- Job: at a robot's shoulder, a crank swings between the two feet of the lower arm. This part lets the crank turn on the right foot, and it centres the arm on its reducer.
- All positions are distances from the robot's middle plane.
- Arm's foot: 90 mm bore from 105 to 145 mm, then a 111 mm counterbore to its outer face at 155 mm.
- Crank: holds a ball bearing 80 × 125 × 22, from 76 to 98 mm.
- Reducer: its output face lies on the foot at 155 mm, with a 110 mm centring bore 35 mm deep. The reducer is hollow and full of oil, which must not escape. Liquid sealant closes the joint between its output face and the foot.
- Load: up to 40 kN on the bearing. The crank swings 65° either way against the arm.
- The part goes in from outside, before the reducer.
- 150 a year.

One turned piece does three jobs on one centre line: bearing journal, anchor in the arm and pilot for the reducer. Cutting all three diameters on the lathe keeps them concentric.

The middle is 90 mm with 0.07 mm of press in the arm's bore. The inner end is turned to 80 mm for the bearing. Its seat runs 1 mm past the ring, so the shoulder doesn't press the bearing against the crank's other support. The outer end is a 110 mm head that stops against the counterbore's shoulder and stands 5 mm into the reducer's centring bore.

That head is solid, 15 mm thick, and closes the hollow reducer against its oil. Its rim has 0.04 mm of play in the centring bore, so some oil creeps past it into the counterbore. There the press fit and the sealant on the reducer's face hold it. A 50 mm bore from the other end takes out about 1 kg.

Strength isn't critical. The bearing's load acts 18 mm from the arm's bore: 40 kN × 18 mm = 0.72 kN m, about 17 MPa in the hollow journal. The material is 42CrMo4.

The model, in build123d:

```python
"""Pivot stub."""

from build123d import *

LEAD_IN = 1
DRIVEN = 0.07
FIT = 0.012
FLOAT = 0.5
SLIP = 0.04
HERE = Location()
FEATURES = []  # each feature below enters itself here, and the shop programs read their sizes from it


def feature(kind, **sizes):
    FEATURES.append({"kind": kind, "frame": HERE, **sizes})


def stepped(start, steps, outward, lead, cones=()):
    """The line (radius, z) along steps (diameter, up to z), with a chamfer on each corner that stands out; those numbered in `cones` taper up from the step before."""
    line, sizes = [], [None, *[d for d, _ in steps], None]
    for k, (d, end) in enumerate(steps):
        drops = [lead if other is None else min(lead, outward * (d - other) / 4) for other in (sizes[k], sizes[k + 2])]
        first, last = [min(c, (end - start) / 3) if c > 0.2 and d else 0 for c in drops]
        line += [] if k in cones else [(d / 2 - outward * first, start), (d / 2, start + first)] if first else [(d / 2, start)]
        line += [(d / 2, end - last), (d / 2 - outward * last, end)] if last else [(d / 2, end)]
        start = end
    return line


def turned(start, outside, inside=None, lead=LEAD_IN, cones=()):
    """A turned blank along z: steps (diameter, up to z) outside and inside."""
    inside = inside or [(0, outside[-1][1])]
    feature("turned", start=start, outside=outside, inside=inside, lead=lead, cones=cones)
    line = stepped(start, outside, 1, lead, cones) + stepped(start, inside, -1, lead)[::-1]
    revolve(Plane.XZ * Face(Wire.make_polygon(line)), Axis.Z)


FOOT_X = 155
CARRIER_PILOT = 110
HUB_X = 100

with BuildPart() as part:
    turned(HUB_X - 24, [(80 + FIT, HUB_X - 2 + 2 * FLOAT), (90 + DRIVEN, FOOT_X - 10), (CARRIER_PILOT - SLIP, FOOT_X + 5)], [(50, FOOT_X - 10), (0, FOOT_X + 5)])

result = part.part
```
